Please design the hood over the outlet valve of our rotary vane vacuum pump; we build 2,000 a year. It must turn the oily exhaust down past both ends of the stator's flat top, so that oil drops into the sump. It also holds the valve spring and limits the valve's lift.

The datum is the middle of the flat, which is 32 mm long and 20 mm wide. Plate and cover rise beside its long edges, so the hood has 20 mm between them. There is 40 mm of height and 50 mm to each side.

At +8 mm along the flat is the valve's well, 14 mm across, with a 7 mm port. The spring is 7 mm outside and 6.1 mm inside; its upper end sits 2 mm above the flat and pushes with 0.5 to 0.9 N. The shut valve's top is 9 mm below the flat and may lift 3 mm, 48 times a second. At −8 mm is an M4 thread, 11 mm deep. Expect oil at 70 to 90 °C.

One moulding can be hood, spring seat and valve stop together, so I injection-mould it in glass-filled polyamide 6, which stands the hot oil. It parts at the rim, and the walls are 2 mm with 1° of draft.

The hood is 50 mm long on a 32 mm flat. At each end that leaves an opening about 7 × 15 mm, facing down, where the gas turns and oil falls out. Its width of 19 mm leaves 0.5 mm to plate and cover.

Over the valve a post ends 2 mm above the flat, 8 mm across, as the spring's seat. It is cored from above to keep its wall near 2 mm. A 4 mm pin runs on down inside the spring and ends 6 mm below the flat, which stops the valve at 3 mm.

The M4 countersunk screw passes through a column that stands on the stator, so the roof is not bent by tightening. The column leaves over 2 mm each side, about 70 mm² in all, against 38.5 mm² in the port.

The model, in FreeCAD:

```python
"""Oil separator. A hood over the outlet valve: it seats the spring, stops the cap, and turns the exhaust down at both ends."""

from math import radians, tan
import FreeCAD as App
import Part
from FreeCAD import Vector

VALVE_X = 8
VALVE_SEAT = 27
STATOR_FLAT = 41
VALVE_LIFT = 3
SEPARATOR, SEPARATOR_WALL, SPRING_SEAT, VALVE_T, VALVE_PILOT = (50, 19, 16), 2, 2, 4, 1
UP = Vector(0, 0, 1)
DOWN = Vector(0, 0, -1)


def slope(angle):
    return tan(radians(angle))


VALVE_SPRING = 0.45, 7, 10, 16, STATOR_FLAT + SPRING_SEAT - VALVE_SEAT - VALVE_T  # lifts at 0.13 bar


def turned(*profile):
    """The outline (r, z) revolved about Z."""
    points = [Vector(r, 0, z) for r, z in profile]
    face = Part.Face(Part.makePolygon(points + points[:1]))
    return face.revolve(Vector(0, 0, 0), UP, 360)


def oblong(w, h, radius, z=0):
    """A wire with rounded corners, centred on Z."""
    x, y = w / 2 - radius, h / 2 - radius
    centres = [(x, y), (-x, y), (-x, -y), (x, -y)]
    arcs = [Part.makeCircle(radius, Vector(u, v, z), UP, 90 * i, 90 * (i + 1)) for i, (u, v) in enumerate(centres)]
    edges = []
    for i, arc in enumerate(arcs):
        following = arcs[(i + 1) % 4]
        edges += [arc, Part.makeLine(arc.Vertexes[-1].Point, following.Vertexes[0].Point)]
    return Part.Wire(edges)


def prism(w, h, length, draft, radius):
    """The oblong drawn up from XY; it narrows by the draft."""
    inset = length * slope(draft)
    top = oblong(w - 2 * inset, h - 2 * inset, radius - inset, length)
    return Part.makeLoft([oblong(w, h, radius), top], True, True)


def peg(spot, way, d, length, draft):
    return Part.makeCone(d / 2, d / 2 - length * slope(draft), length, Vector(*spot), way)


def separator_outside():
    length, width, height = SEPARATOR
    box = prism(length, width, height, 1, 3)
    seat = turned((0, 0), (4.5, 0), (2.4, -2.1), (2.2, -height), (0, -height))
    box = box.cut(seat.translated(Vector(-VALVE_X, 0, height)))
    return box.cut(peg((VALVE_X, 0, height), DOWN, 4.6, height - SPRING_SEAT - SEPARATOR_WALL, 1))


def separator_room():
    w, (length, width, height) = SEPARATOR_WALL, SEPARATOR
    room = prism(length - 2 * w, width - 2 * w, height - w, 1, 1.5)
    room = room.cut(peg((-VALVE_X, 0, 0), UP, 9, height, -2))
    return room.cut(peg((VALVE_X, 0, SPRING_SEAT), UP, 8, height, -1))


box = separator_outside().cut(separator_room())
box = box.fuse(peg((VALVE_X, 0, SPRING_SEAT), DOWN, 4, VALVE_SPRING[4] - VALVE_PILOT - VALVE_LIFT, 1))

result = box.removeSplitter()
Part.show(result)
```
